Every motor must carry its ratings for life, readable by whoever replaces it. The plate is fixed to the flat top of an aluminium housing.

- Datum: the middle of the plate's place; x along the motor, y across.
- Four grooved pins, 1.4 across with heads of 2.4, go into holes at (±13.5, ±37).
- The flat is 98 wide. Shallow grooves about 4 wide run along it at y = ±10.7 and ±32.1.
- A pressed-in pin, 3 across and just below the surface, lies at (0, 0) and should be hidden from tampering.
- Toward -x a box begins 26 from the datum.
- Coolant, oil and wiping; the surface gets hot.
- 3,000 a year, in several ratings.

Ratings differ between batches only in their text; the outline is the same for all. At 3,000 a year a laser can cut it, which saves a blanking tool. Aluminium 5052-H32 doesn't rust in coolant, and a dark painted ground sets off the text.

- It is 33 x 83, which leaves 2.1 mm of metal outside the holes one way and 3.6 the other. It ends 9.5 mm short of the box.
- At 0.5 thick it lies flat and bridges the grooves, and the pins' heads hold it down.
- The holes are 1.8 for pins of 1.4. That takes up the spread of the drilled holes in the housing, and the 2.4 heads still cover them.
- The corners have R2, so that no sharp point catches a cloth or a hand.
- Its middle covers the pressed-in pin.

A blank plate would carry no ratings, and plain ink could wear off under coolant and wiping. So each batch's text is engraved by laser before the plate is fitted: through the paint and 0.1 mm into the metal, in characters at least 2 mm high. That leaves 0.4 mm of metal beneath, and the text can still be read where the paint wears. The model shows what all batches share, so the text isn't drawn.

The model, in build123d:

```python
"""Rating plate. Each batch's text is engraved through the paint, 0.1 into the metal; it isn't drawn."""

from functools import cache
from build123d import *

PLATE = (33, 83)
PLATE_T = 0.5
PLATE_R = 2
RIVETS = (27, 74)
RIVET_HOLE = 1.8


def grid(along, across):
    return [(i * along / 2, j * across / 2) for i, j in ((-1, -1), (1, -1), (1, 1), (-1, 1))]


@cache
def rating_plate_sketch():
    with BuildSketch() as sketch:
        RectangleRounded(*PLATE, PLATE_R)
        with Locations(grid(*RIVETS)):
            Circle(RIVET_HOLE / 2, mode=Mode.SUBTRACT)
    return sketch.sketch


with BuildPart() as plate:
    extrude(rating_plate_sketch(), amount=PLATE_T)

result = plate.part
```
